- Purpose: hold one end of an open toothed belt in the carriage of a linear module. The belt leaves outward, past the carriage's end face.
- Belt: AT10, 50 mm wide, pulling up to 1.73 kN. Its toothed side faces down, at z = 97.75.
- Carriage: a tunnel 51 mm wide, with its floor at z = 89 and its roof at z = 102.7. A separate plate, slid in later, fills the space over the belt's back.
- The carriage's end has a recess 10 mm deep, from z = 67 to 89.5, with M6 threads at y = ±18, z = 81.
- At the end of travel a 25 mm buffer, centred at z = 80, strikes here with up to 1.73 kN. It must not touch a screw head.
- The belt must go in without tools beneath it.
- 800 a year. Heights count from the module's underside, y from its middle.

A toothed tongue lies in the tunnel, and a flange at its outer end takes the screws. This L-shape is the same across its width, so I extrude it in 6063-T6 with the teeth in the die, saw it 48 mm wide and drill two holes. At 800 a year no tooth needs cutting.

The tongue and flange are 74 mm long together and have seven tooth spaces, so each belt tooth carries 1,730 / 7 = 250 N. The tongue is 8.75 mm thick, or 6.25 under the teeth. The room above lets the belt be pushed in over the teeth before the plate locks it.

The flange is 10 mm thick and lies in the recess, flush with the carriage's end, where it also forms the buffer's striking face. The carriage's edge is sharp where the tunnel's floor meets the recess. A plain corner between tongue and flange, with its 0.5 mm radius, would ride on that edge and hold the flange up to 0.5 mm off its seat. So a groove 1.5 mm wide and deep runs along the corner, in the flange's inner face; it comes with the die. The flange is 8.5 mm thick there, and the belt's pull, 10.5 mm above the groove's lower side, bends it with 1,730 × 10.5 / (48 × 8.5² / 6) = 31 MPa, far below the alloy's yield strength of about 170. The belt pulls outward about 25 mm above the flange's lower edge, and the two M6 screws sit 8 mm above that edge. If the flange pivots there, they share 1.73 × 25 / 8 = 5.4 kN in tension. At ±18 mm, their 10 mm heads clear the relaxed buffer by 0.5 mm; whether it stays clear of them when squeezed is to be tested.

CAD program (build123d, mm):

```python
"""Belt clamp."""

import math
from dataclasses import dataclass
from types import SimpleNamespace as Sizes
from build123d import *

BSW = 6.35  # 1/4 inch Whitworth
PITCH = {3: 0.5, 4: 0.7, 5: 0.8, 6: 1, BSW: 1.27, 8: 1.25, 10: 1.5}
CLEARANCE = {3: 3.4, 4: 4.5, 5: 5.5, 6: 6.6, 8: 9, 10: 11}
COUNTERBORE = {3: 6.5, 4: 8, 5: 9.5, 6: 11, 8: 14}
DOWEL_SLOT = (8, 6.02)  # length and width, for an ISO 2338 dowel of 6
WAYS = {"+X": (1, 0, 0), "-X": (-1, 0, 0), "+Y": (0, 1, 0), "-Y": (0, -1, 0), "+Z": (0, 0, 1), "-Z": (0, 0, -1)}
DOWN = (Align.CENTER, Align.CENTER, Align.MAX)


@dataclass(frozen=True)
class Holes:
    """Like holes that enter the face at level; each spot gives the two other coordinates, in x, y, z order."""
    face: str
    level: float
    spots: list
    d: float
    depth: float
    through: bool = False
    thread: float = 0
    thread_depth: float = 0
    counterbore: float = 0
    sunk: float = 0
    countersink: float = 0
    fit: bool = False  # H7
    lead_in: float = 0
    slotted: bool = False  # the second of two holes is drawn out into a slot that points at the first
    point: float = 0  # the angle of the drill's point, where a screw bears on it

    def points(self):
        axis = "XYZ".index(self.face[1])
        return [(*spot[:axis], self.level, *spot[axis:]) for spot in self.spots]

    def places(self, below=0):
        return [Location(Plane(point, z_dir=WAYS[self.face]).offset(-below)) for point in self.points()]

    def seats(self):
        """Where the screw heads bear."""
        return self.places(self.sunk)

    def threads(self):
        """As a bought piece lists them."""
        return [{"male": False, "d": self.thread, "pitch": PITCH[self.thread], "from": list(top.position), "to": list(foot.position)}
                for top, foot in zip(self.places(), self.places(self.thread_depth))]


def clearance(face, level, spots, size, depth, sunk=0):
    return Holes(face, level, spots, CLEARANCE[size], depth, True, counterbore=COUNTERBORE[size] if sunk else 0, sunk=sunk)


def pair(a, b):
    return [(-a, b), (a, b)]


PULLEY_Z = 52.5
AT10 = Sizes(pitch=10, under=1.8, depth=2.5, mouth=7.4, root=5.2, tip=0.6, back=2)  # tooth spaces for an AT10 belt
X_TEETH = 29
X_CARRIAGE = Sizes(length=352, width=100, top=137, skirt=103, wing=111, body=72, neck=48.6, deck=105.7, blocks=70, slot_y=40,
                   slot=(8, 3.5, 14, 10.5), channel=(62, 115, 121), void=(54, 124.5, 132.5), tunnel=(51, 89))
BELT_CLAMP = Sizes(length=74, width=48, flange=10, foot=73, groove=1.5, teeth=7, play=0.3, screws=pair(18, 81))


def pulley_d(belt, teeth):
    return round(teeth * belt.pitch / math.pi - belt.under, 1)


X_PULLEY_D = pulley_d(AT10, X_TEETH)
BELT_FACE = PULLEY_Z + X_PULLEY_D / 2  # toothed side of the upper run


def drill(patterns):
    """Cuts hole patterns into the part that is being built."""
    for holes in patterns.values():
        with Locations(*holes.places()):
            Cylinder(holes.d / 2, holes.depth, align=DOWN, mode=Mode.SUBTRACT)
            if holes.thread:
                Cylinder(holes.thread / 2, holes.thread_depth, align=DOWN, mode=Mode.SUBTRACT)
            if holes.counterbore:
                Cylinder(holes.counterbore / 2, holes.sunk, align=DOWN, mode=Mode.SUBTRACT)
            if mouth := holes.countersink or holes.lead_in and holes.d + 2 * holes.lead_in:
                Cone(holes.d / 2, mouth / 2, (mouth - holes.d) / 2, align=DOWN, mode=Mode.SUBTRACT)
        if holes.point:
            with Locations(*holes.places(holes.depth)):
                Cone(0, holes.d / 2, holes.d / 2 / math.tan(math.radians(holes.point / 2)), align=DOWN, mode=Mode.SUBTRACT)
        if holes.slotted:
            first, second = map(Vector, holes.points())
            with BuildSketch(Plane(second, second - first, WAYS[holes.face])) as slot:
                SlotOverall(*DOWEL_SLOT)
            extrude(slot.sketch, -holes.depth, mode=Mode.SUBTRACT)


def rounded(points, radius):
    with BuildSketch() as sketch:
        Polygon(*points, align=None)
        fillet(sketch.vertices(), radius)
    return sketch.sketch


def extrusion(outline, voids=(), ports=(), port_d=0):
    """The section of an extruded profile, with its chambers and screw ports."""
    with BuildSketch() as sketch:
        add(rounded(outline, 0.5))
        for void in voids:
            add(rounded(void, 1.2), mode=Mode.SUBTRACT)
        if ports:
            with Locations(*ports):
                Circle(port_d / 2, mode=Mode.SUBTRACT)
    return sketch.sketch


def along_y(section, start, end, mode=Mode.ADD):
    extrude(Plane.XZ.offset(-start) * section, end - start, dir=(0, 1, 0), mode=mode)


def belt_clamp_section():
    """A toothed tongue in the carriage's tunnel, with room above it to push a belt's end in over the teeth; x = 0 is the carriage's end."""
    c, floor, root = BELT_CLAMP, X_CARRIAGE.tunnel[1], BELT_FACE - AT10.depth
    spaces = [((c.teeth - 1) / 2 - k) * AT10.pitch - c.length / 2 for k in range(c.teeth)]
    teeth = [corner for x in spaces for corner in [(x + AT10.mouth / 2, BELT_FACE), (x + AT10.root / 2, root), (x - AT10.root / 2, root), (x - AT10.mouth / 2, BELT_FACE)]]
    # A groove in the flange's inner face clears the carriage's sharp edge, so that the flange seats
    groove = [(c.groove - c.flange, floor), (c.groove - c.flange, floor - c.groove), (-c.flange, floor - c.groove)]
    return extrusion([(-c.length, floor), *groove, (-c.flange, c.foot), (0, c.foot), (0, BELT_FACE), *teeth, (-c.length, BELT_FACE)])


BELT_CLAMP_HOLES = {"screws": clearance("+X", 0, BELT_CLAMP.screws, 6, BELT_CLAMP.flange)}

with BuildPart() as clamp:
    along_y(belt_clamp_section(), -BELT_CLAMP.width / 2, BELT_CLAMP.width / 2)
    drill(BELT_CLAMP_HOLES)

result = clamp.part
```
